Needed: 600 lids a year for a robot controller cooled by natural air flow, about 6 W inside. Datum: x from the base's plain end, y from its near side, z from its underside.
- Base: 305 mm long; end walls up to z 65.5; side rails with outer faces at y 1.6 and 148.4; M3 threads in them at x 15.5 and 265.5, z 6.
- The wall at x 305 is open from y 19 to 131 above z 33; the connectors' plate there reaches z 51.2.
- Plugs pass through the top: hoods 15 x 42 mm at (180.7|196.2|211.7, 118.5), ring nuts 9.5 mm across at (227.7, 110|125.5).
- A panel at z 50 is reached through x 240 to 286, y 14 to 136. A separate 1.5 mm strip, welded to the lid, walls three sides of that opening, outside these limits; the side at x 240 is yours.
- A hand leans on top with 150 N. Support columns end just below it at (83.5, 75), (160, 78), (231, 90).
- IP20; wiped with isopropanol.

The lid must breathe, clear the plugs and carry a hand. I fold it from 1.5 mm 5052-H32 and anodise it only after the strip is welded in, since the oxide would spoil the welds. Bare patches stay at its earth contacts with the base.

All 77 slots are 3 mm wide, so one punch tool cuts them and no finger enters. The top banks have 16, 16 and 9 rows. Solid bands 12.5 mm wide stay between the banks, and the shorter third bank leaves metal beside the plug window, so each column meets sheet and not a slot.

The plug window is 63.5 x 46 mm. The deep opening is 46 x 126 mm; its fourth wall is a lip 122.4 mm wide, folded down to z 51.5. Slits 1.8 mm wide free the ends of the lip and also admit the edges of the 1.5 mm strip.

A second lip, 109 mm wide, closes the open end wall down to z 51.5. The sides stop 0.5 mm above the underside. Their screw holes are 4 mm for M3, to take up the scatter of the bends.

CAD program (FreeCAD, mm):

```python
"""Cover."""

import math

import FreeCAD as App
import Part
from FreeCAD import Vector

LENGTH, WIDTH, HEIGHT = 305, 150, 67
MID = WIDTH / 2
SHEET, RADIUS = 1.5, 1.5
BEND = SHEET + RADIUS
SKIRT_Z = 0.5
SLOT = 3
TOP_SLOT, TOP_PITCH, TOP_ROWS = 65.5, 8.7, (16, 16, 9)
TOP_BANKS = [44.5 + 78 * i for i in range(3)]
TOP_FIRST = MID - TOP_PITCH * (TOP_ROWS[0] - 1) / 2
SIDE_SLOT, SIDE_PITCH, SIDE_ROWS, SIDE_FIRST = 77, 8.9, 6, 11  # the far side is alike
SIDE_BANKS = [49 + 90.5 * i for i in range(3)]
SCREW_X, SCREW_Z, SCREW_HOLE = (15.5, 265.5), 6, 4  # the holes take up the scatter of three bends
WINDOW, WINDOW_AT = (63.5, 46), (201.25, 119.5)
WELL_X, WELL, WELL_Z = 240, (46, 126), 51.5
WELL_AT = (WELL_X + WELL[0] / 2, MID)
LIP, LIP_Z = 109, 51.5
RELIEF, RELIEF_W = 0.9, SHEET + 0.3  # how far a relief runs past its bend; a tongue of the well wall slips into its width
WELL_LIP, SLIT = WELL[1] - 2 * RELIEF_W, 22
SLIT_SHIFT = SLIT / 2 - BEND - RELIEF


def flange(corner, inward, up, length, height):
    """A right-angle bend with its leg; corner is the middle of the outside mould line."""
    upward = Vector(0, 0, up)
    along = inward.cross(upward)
    start = corner - along * (length / 2)

    def at(x, y):
        return start + inward * x + upward * y

    outer = BEND - BEND * math.sqrt(0.5)
    inner = BEND - RADIUS * math.sqrt(0.5)
    profile = Part.Wire([
        Part.Arc(at(0, BEND), at(outer, outer), at(BEND, 0)).toShape(),
        Part.LineSegment(at(BEND, 0), at(BEND, SHEET)).toShape(),
        Part.Arc(at(BEND, SHEET), at(inner, inner), at(SHEET, BEND)).toShape(),
        Part.LineSegment(at(SHEET, BEND), at(SHEET, height)).toShape(),
        Part.LineSegment(at(SHEET, height), at(0, height)).toShape(),
        Part.LineSegment(at(0, height), at(0, BEND)).toShape(),
    ])
    return Part.Face(profile).extrude(along * length)


def slot(centre, length, width, across, through):
    """A round-ended slot along x, extruded by the vector through."""
    tip = Vector(length / 2, 0, 0)
    half = Vector((length - width) / 2, 0, 0)
    side = across * (width / 2)
    a, b = centre - half - side, centre + half - side
    c, d = centre + half + side, centre - half + side
    outline = Part.Wire([
        Part.LineSegment(a, b).toShape(),
        Part.Arc(b, centre + tip, c).toShape(),
        Part.LineSegment(c, d).toShape(),
        Part.Arc(d, centre - tip, a).toShape(),
    ])
    return Part.Face(outline).extrude(through)


def top_slot(x, y, length, width):
    """A slot through the top sheet."""
    return slot(Vector(x, y, HEIGHT - SHEET), length, width, Vector(0, 1, 0), Vector(0, 0, SHEET))


def top_window(x, y, length, width):
    """A rectangular opening through the top sheet, centred on x, y."""
    return Part.makeBox(length, width, SHEET, Vector(x - length / 2, y - width / 2, HEIGHT - SHEET))


# top sheet
top = Part.makeBox(LENGTH, WIDTH - 2 * BEND, SHEET, Vector(0, BEND, HEIGHT - SHEET))
openings = [top_window(*WINDOW_AT, *WINDOW), top_window(*WELL_AT, *WELL)]
for x, lip in ((WELL_X, WELL_LIP), (LENGTH, LIP)):
    openings.append(top_window(x, MID, 2 * BEND, lip + RELIEF_W))
    for side in (-1, 1):
        openings.append(top_slot(x + SLIT_SHIFT, MID + side * (lip + RELIEF_W) / 2, SLIT, RELIEF_W))
for x, rows in zip(TOP_BANKS, TOP_ROWS):
    for i in range(rows):
        openings.append(top_slot(x, TOP_FIRST + i * TOP_PITCH, TOP_SLOT, SLOT))
top = top.cut(openings)

# skirts
cover = top.multiFuse([
    flange(Vector(LENGTH / 2, 0, HEIGHT), Vector(0, 1, 0), -1, LENGTH, HEIGHT - SKIRT_Z),
    flange(Vector(LENGTH / 2, WIDTH, HEIGHT), Vector(0, -1, 0), -1, LENGTH, HEIGHT - SKIRT_Z),
]).removeSplitter()

# slots and screw holes through both skirts
openings = []
for x in SIDE_BANKS:
    for i in range(SIDE_ROWS):
        centre = Vector(x, 0, SIDE_FIRST + i * SIDE_PITCH)
        openings.append(slot(centre, SIDE_SLOT, SLOT, Vector(0, 0, 1), Vector(0, WIDTH, 0)))
for x in SCREW_X:
    openings.append(Part.makeCylinder(SCREW_HOLE / 2, WIDTH, Vector(x, 0, SCREW_Z), Vector(0, 1, 0)))
cover = cover.cut(openings)

# lips at the end and at the well
cover = cover.multiFuse([
    flange(Vector(LENGTH, MID, HEIGHT), Vector(-1, 0, 0), -1, LIP, HEIGHT - LIP_Z),
    flange(Vector(WELL_X, MID, HEIGHT), Vector(-1, 0, 0), -1, WELL_LIP, HEIGHT - WELL_Z),
]).removeSplitter()

result = cover
Part.show(result)
```
